Service people must be able to take the coil off a vacuum valve by hand or with a simple hook, and this part is what keeps the coil on the valve's core until then. From the coil's top face, which has an 18.4 mm hole for the core, the core's groove runs from −0.3 to 1.0 mm and is 13 mm in diameter, with a 17.9 mm head above it that ends at 2.7 mm. A spring washer presses the coil up with 45 N; the part goes on and comes off sideways, must stay within the coil's top of about 35 × 49 mm and may rise 22 mm above it, in a cabinet at 5 to 60 °C, for 3,000 valves a year.

It has to snap sideways into a groove and come off again undamaged, so it is laser cut from hard stainless 301, a spring steel that needs no plating, and bent once.

At 1 mm thick it enters the 1.3 mm groove easily, and the coil's push then holds it against the groove's upper wall. The ring is 13 mm inside, to fit the groove, and 21 mm outside. So it reaches (21 − 18.4) / 2 = 1.3 mm over the coil's top beyond the hole and can take the 45 N.

The throat is 12.4 mm wide. The arms must spread by 0.6 mm to pass the 13 mm groove, then close behind it. Ends flared at 25° guide them on.

Opposite the throat, a 3.4 mm slot parts the two arms, so they can spread, and they join in a loop beyond it. The loop is bent up by 35° and stands 4 mm above the coil, where a finger or hook can pull it. The bend starts 10.5 mm from the axis, clear of the core's head.

The part in build123d (millimetres):

```python
"""Clip."""

from math import radians, tan
from build123d import *

GROOVE_D = 13
CLIP_T, CLIP_D, CLIP_ARM, CLIP_R = 1, 21, 2.2, 0.8
THROAT_W, THROAT_X = 12.4, -9  # narrower than the groove, so that it snaps on
FLARE_L, FLARE_ANGLE = 5.5, 25
LOOP_SLOT, LOOP_X = 3.4, 13.3  # the loop's slot, and the centre of its end in the flat
LOOP_BEND_X, LOOP_ANGLE, LOOP_BEND_R, LOOP_K = 10.5, 35, 4, 0.5
LOOP_ALLOWANCE = radians(LOOP_ANGLE) * (LOOP_BEND_R + LOOP_K * CLIP_T)


def clip_blank():
    """Two arms round the core's groove, flared at the throat and joined by a loop."""
    throat, flare = Vector(THROAT_X, THROAT_W / 2), Vector(-FLARE_L, 0).rotate(Axis.Z, -FLARE_ANGLE)
    arm = Vector(0, CLIP_ARM)
    tip = throat + flare + arm.rotate(Axis.Z, -FLARE_ANGLE)
    with BuildSketch() as blank:
        Circle(CLIP_D / 2)
        SlotCenterPoint((LOOP_X / 2, 0), (LOOP_X, 0), LOOP_SLOT + 2 * CLIP_ARM)
        Polygon((0, throat.Y), (0, throat.Y + CLIP_ARM), throat + arm + Vector(CLIP_ARM * tan(radians(FLARE_ANGLE / 2)), 0), tip, throat + flare, throat, align=None)
        mirror(about=Plane.XZ)
        Circle(GROOVE_D / 2, mode=Mode.SUBTRACT)
        SlotCenterPoint((LOOP_X / 2, 0), (LOOP_X, 0), LOOP_SLOT, mode=Mode.SUBTRACT)
        Rectangle(CLIP_D, THROAT_W, align=(Align.MAX, Align.CENTER), mode=Mode.SUBTRACT)
        fillet([v for v in blank.vertices() if v.X < LOOP_BEND_X], CLIP_R)
    return blank.sketch


blank, end_x = clip_blank(), LOOP_BEND_X + LOOP_ALLOWANCE
hinge = Axis((LOOP_BEND_X, 0, CLIP_T + LOOP_BEND_R), (0, -1, 0))
with BuildPart() as loop:
    extrude(blank, amount=CLIP_T)
    split(bisect_by=Plane.YZ.offset(end_x))
with BuildPart() as clip:
    extrude(blank, amount=CLIP_T)
    split(bisect_by=Plane.YZ.offset(LOOP_BEND_X), keep=Keep.BOTTOM)
    revolve(clip.faces().group_by(Axis.X)[-1], hinge, LOOP_ANGLE)
    add(loop.part.translate((-LOOP_ALLOWANCE, 0, 0)).rotate(hinge, LOOP_ANGLE))

result = clip.part
```
